We need the base of a stirrer head that hangs forward from a tilting shaft. Take the spindle axis as origin, y to the rear and z up from the underside.

The spindle housing stands on the base with a 34 mm pilot that passes through it and four M5 screws on a 46 mm circle, at 45° to the axes. Two shaft clamps stand on it at x = ±31, each held from below by M5 screws at y = 194 and 230.

A sheet cover, 83.5 mm wide inside, 95.2 mm high inside and open at the rear, slides over it from the front. It ends at y = 245. It is of 0.76 mm sheet. Measured outside, its nose is 35 mm wide at y = −45 and bevels back to the full 85 mm at y = −16. M4 screws hold it at y = 100 and 165, 14 mm up each side.

About 2 kg hangs at the spindle. Food steams below. Make 500 a year.

The base is a cantilever: 20 N at the spindle acts 194 mm ahead of the front clamp screws. As a flat strip of 1.52 mm stainless it would droop about 10 mm. With both sides folded up 26 mm it droops by hundredths of a millimetre, at about 7 MPa.

So I laser-cut one blank of 1.52 mm 304 and fold it, then polish it because it faces the food. It is 83 mm wide, which leaves about 0.25 mm to the cover on each side. The front follows the cover's bevels, set in from its inner face.

The rear is folded up as a wall 94.2 mm high, which closes the cover's open end.

A 34.2 mm hole centres the spindle housing, and eight 5.5 mm holes take the screws of housing and clamps. The sides have 5.4 mm holes for clinch nuts, since 1.52 mm of sheet is too thin for a good M4 thread.

CAD program (CadQuery, mm):

```python
"""Head chassis."""

from math import atan2, cos, radians, sin, tan
import cadquery as cq


def polar(radius, angle, centre=(0, 0)):
    return centre[0] + radius * cos(radians(angle)), centre[1] + radius * sin(radians(angle))


GA22 = 0.76
GA16 = 1.52
THICK_BEND = 2
CLEAR = {3: 3.4, 4: 4.5, 5: 5.5, 6: 6.6, 10: 11}
CLINCH_HOLE = 5.4
AXIS_Y = 208
HEAD_W, HEAD_Z, HEAD_TOP, HEAD_NOSE_Y, HEAD_BEVEL_Y, HEAD_REAR_Y, HEAD_NOSE_W = 85, 352, 448, -45, -16, 245, 35
HEAD_H = HEAD_TOP - HEAD_Z
CHASSIS_W, CHASSIS_SIDE, HOOD_SCREWS_Y, HOOD_SCREW_Z = 83, 26, (100, 165), 14
CLAMP_X = 31
CLAMP_SCREWS = (-14, 22)
HOUSING_PILOT = 34
MOTOR_PCD = 46
MOTOR_SCREWS = (45, 135, 225, 315)


def flange(edge, outward, length, height, t, radius, ears=0):
    """A flange folded square from the middle of an edge on the sheet's outer face; ears lengthen its leg to close a corner."""
    across = cq.Plane(origin=edge, xDir=outward, normal=cq.Vector(outward).cross(cq.Vector(0, 0, 1)))
    outer = radius + t
    centre = (0, outer)
    bend = (
        cq.Workplane(across)
        .moveTo(0, 0)
        .threePointArc(polar(outer, -45, centre), (outer, outer))
        .lineTo(radius, outer)
        .threePointArc(polar(radius, -45, centre), (0, t))
        .close()
        .extrude(length / 2, both=True)
    )
    leg = (
        cq.Workplane(across)
        .polyline([(radius, outer), (outer, outer), (outer, height), (radius, height)])
        .close()
        .extrude(length / 2 + ears, both=True)
    )
    return bend.union(leg)


def nose_line(inset=0.0):
    """The right half of the head's bevelled nose, set in from its outer faces."""
    bevel = atan2(HEAD_BEVEL_Y - HEAD_NOSE_Y, (HEAD_W - HEAD_NOSE_W) / 2)
    return [
        (HEAD_NOSE_W / 2 - inset * tan(bevel / 2), HEAD_NOSE_Y + inset),
        (HEAD_W / 2 - inset * sin(bevel), HEAD_BEVEL_Y + inset * cos(bevel)),
    ]


def head_plan(half_width, rear, inset=0.0):
    (x0, y0), (x1, y1) = nose_line(inset)
    half = [(x0, y0), (half_width, y0 + (half_width - x0) * (y1 - y0) / (x1 - x0)), (half_width, rear)]
    return cq.Workplane("XY").polyline(half + [(-x, y) for x, y in half[::-1]]).close()


inset = THICK_BEND + GA16
half, rear, front = CHASSIS_W / 2 - inset, HEAD_REAR_Y - inset, HEAD_BEVEL_Y + 2

chassis = head_plan(half, rear, GA22 + 0.4).extrude(GA16)
chassis = chassis.union(
    flange((0, rear, 0), (0, 1, 0), 2 * half, HEAD_H - GA22 - 1, GA16, THICK_BEND, ears=inset - 0.3)
)
for s in (-1, 1):
    chassis = chassis.union(
        flange((s * half, (front + rear) / 2, 0), (s, 0, 0), rear - front, CHASSIS_SIDE, GA16, THICK_BEND)
    )

screws = [polar(MOTOR_PCD / 2, a) for a in MOTOR_SCREWS] + [
    (s * CLAMP_X, AXIS_Y + y) for s in (-1, 1) for y in CLAMP_SCREWS
]
chassis = (
    chassis
    .cut(cq.Workplane("XY").circle(HOUSING_PILOT / 2 + 0.1).extrude(2 * GA16, both=True))
    .cut(cq.Workplane("XY").pushPoints(screws).circle(CLEAR[5] / 2).extrude(2 * GA16, both=True))
    .cut(
        cq.Workplane("YZ")
        .pushPoints([(y, HOOD_SCREW_Z) for y in HOOD_SCREWS_Y])
        .circle(CLINCH_HOLE / 2)
        .extrude(CHASSIS_W, both=True)
    )
)

result = chassis
```
